- Lower half of a housing for a drone's flight controller; 10,000 a year.
- Circuit board: 44 x 54 x 1.6 mm, with 2.5 mm holes at (±18, ±23) from its centre. Parts underneath need up to 6 mm.
- Lid: its rim follows this half's all round, and its four bosses end level with that rim. They press on the board's top face at the same four points, and its 2.2 mm tapping screws reach 6.9 mm below the board's underside.
- Mounting: foam tape pads, 20 x 8 mm, on a flat plate below, centred 18 mm ahead of and behind the middle.
- The board's motion sensors must not shift in their housing.
- Open to daylight and damp air between two plates, -15 to 40 °C.

A shallow moulded cup does this, and ASA stands sunlight without going brittle. The rim measures 49 x 59 mm with 1.5 mm walls, which leaves 1 mm round the board. The floor is flat outside, so the tape pads get full contact.

Four bosses carry the board 8.5 mm above the outer face, with 7 mm free beneath it. They are 5 mm across at the top and thicken downward for draft. Their pilot holes, 1.85 mm narrowing to 1.65, are 7.5 mm deep, so the tapping screws don't bottom.

The rim ends 9.7 mm above the outer face, 0.4 mm below the board's top face. The lid therefore presses on the board before the rims touch, and the board is clamped between bosses as long as the errors of both mouldings and of the board's thickness add up to less than that 0.4 mm. That is what keeps the sensors still. Circuit board varies by ±10%, here 0.16 mm, and with 0.1 mm for each moulding the errors reach 0.36 mm, which leaves 0.04 mm. A gap of 0.2 mm would allow for the mouldings alone and be 0.16 mm too small: the rims could then touch first and leave a thin board loose. Fillets of 0.8 mm at the bosses' feet and inside the floor ease the flow and the stress there.

CAD program (FreeCAD, mm):

```python
"""Controller case."""

import math
import FreeCAD as App
import Part
from FreeCAD import Vector

DRAFT = 1  # degrees, on mouldings
BOARD_T = 1.6
FC_HOLES = [(x, y) for x in (-18, 18) for y in (-23, 23)]
CASE_W = 49
CASE_L = 59
CASE_WALL = 1.5
CASE_R = 4
CASE_BOSS_D = 5
CASE_BOSS_H = 8.5
LID_GAP = 0.4  # exceeds the errors of both mouldings and the board's thickness, 0.36 together
CASE_FILLET = 0.8


def lean(depth, draft=DRAFT):
    return depth * math.tan(math.radians(draft))


def oblong(length, width, radius, z):
    """A wire with rounded corners, centred on the z axis."""
    arcs = []
    for k, (a, b) in enumerate(((1, 1), (-1, 1), (-1, -1), (1, -1))):
        centre = Vector(a * (length / 2 - radius), b * (width / 2 - radius), z)
        circle = Part.Circle(centre, Vector(0, 0, 1), radius)
        arcs.append(Part.ArcOfCircle(circle, k * math.pi / 2, (k + 1) * math.pi / 2))
    edges = []
    for arc, following in zip(arcs, arcs[1:] + arcs[:1]):
        edges.append(arc.toShape())
        edges.append(Part.LineSegment(arc.EndPoint, following.StartPoint).toShape())
    return Part.Wire(edges)


def drafted(length, width, radius, top, depth):
    """A block at full size at its top, narrowing downwards."""
    inset = lean(depth)
    foot = oblong(length - 2 * inset, width - 2 * inset, radius - inset, top - depth)
    return Part.makeLoft([foot, oblong(length, width, radius, top)], True, True)


def edges_at(shape, z):
    return [e for e in shape.Edges if abs(e.CenterOfMass.z - z) < 1e-3]


def case_shell(height):
    """A drafted cup, its floor on z = 0 and its rim at full size."""
    cup = drafted(CASE_W, CASE_L, CASE_R, height, height)
    cup = cup.makeFillet(CASE_FILLET + CASE_WALL, edges_at(cup, 0))
    cup = cup.cut(drafted(CASE_W - 2 * CASE_WALL, CASE_L - 2 * CASE_WALL, CASE_R - CASE_WALL, height, height - CASE_WALL))
    return cup.makeFillet(CASE_FILLET, edges_at(cup, CASE_WALL))


def boss_feet(cup):
    return [e for e in edges_at(cup, CASE_WALL) if len(e.Vertexes) == 1]


CASE_H = CASE_BOSS_H + BOARD_T - LID_GAP

bosses = []
holes = []
for x, y in FC_HOLES:
    base = Vector(x, y, 1)
    bosses.append(Part.makeCone(CASE_BOSS_D / 2 + lean(CASE_BOSS_H), CASE_BOSS_D / 2, CASE_BOSS_H - 1, base))
    holes.append(Part.makeCone(1.65 / 2, 1.85 / 2, CASE_BOSS_H - 1, base))

case = case_shell(CASE_H).multiFuse(bosses).removeSplitter()
case = case.makeFillet(CASE_FILLET, boss_feet(case))
case = case.cut(Part.makeCompound(holes))

result = case
Part.show(result)
```
